The welded hood of an underwater electronics box needs a foot that presses on the gasket of the tray below. From the box's centre, the tray's rim measures 334 by 409 mm around an opening of 286 by 361; its 5 mm wide cord stands 1 mm proud and runs 149.5 mm out on the long sides and 187 mm out on the short ones, and M5 threads, 10 mm deep, lie at (±159, ±55), (±159, ±165), (0, ±196.5) and (±120, ±196.5). The hood's walls, 5 mm stainless and 300 by 375 mm outside, stand on the foot, and at 12 m depth the water presses it down with 13 kN; one a year is needed.

Water pressure helps this joint, so the screws only have to squeeze the cord by its 1 mm until metal meets metal. Fourteen of them, at most 120 mm apart, do that with a plate 5 mm thick. An M5 screw of 12 mm then has 7 mm of thread in the tray.

The outline repeats the tray's rim, with corners of 8 mm. The opening repeats the tray's too, which leaves the boards free and puts 4 mm of plate inside the cord. It also leaves a 2 mm ledge inside the hood's walls. The 5.5 mm screw holes lie wholly outside the cord, so none of them needs a seal of its own.

Stainless 304 welds to the walls. The laser cuts outline, opening and holes in one go, so the holes stay true to the rim.

CAD program (CadQuery, mm):

```python
"""Hood flange."""

import cadquery as cq

BOX_X = 300
BOX_Y = 375
BOX_RIM = 17
TRAY_WALL = 7
HOOD_FLANGE = 5
BOX_SCREWS = ([(s * (BOX_X + BOX_RIM + 1) / 2, y) for s in (-1, 1) for y in (-165, -55, 55, 165)]
              + [(x, s * (BOX_Y + BOX_RIM + 1) / 2) for s in (-1, 1) for x in (-120, 0, 120)])
CLEAR = {3: 3.2, 4: 4.5, 5: 5.5, 6: 6.6, 8: 9, 10: 11, 12: 13.5, 16: 17.5, 20: 21}


def box_block(grow, radius):
    return (
        cq.Workplane("XY")
        .rect(BOX_X + 2 * grow, BOX_Y + 2 * grow)
        .extrude(HOOD_FLANGE)
        .edges("|Z")
        .fillet(radius)
    )


result = (
    box_block(BOX_RIM, 8)
    .cut(box_block(-TRAY_WALL, 30 - TRAY_WALL))
    .cut(cq.Workplane("XY").pushPoints(BOX_SCREWS).circle(CLEAR[5] / 2).extrude(HOOD_FLANGE))
)
```
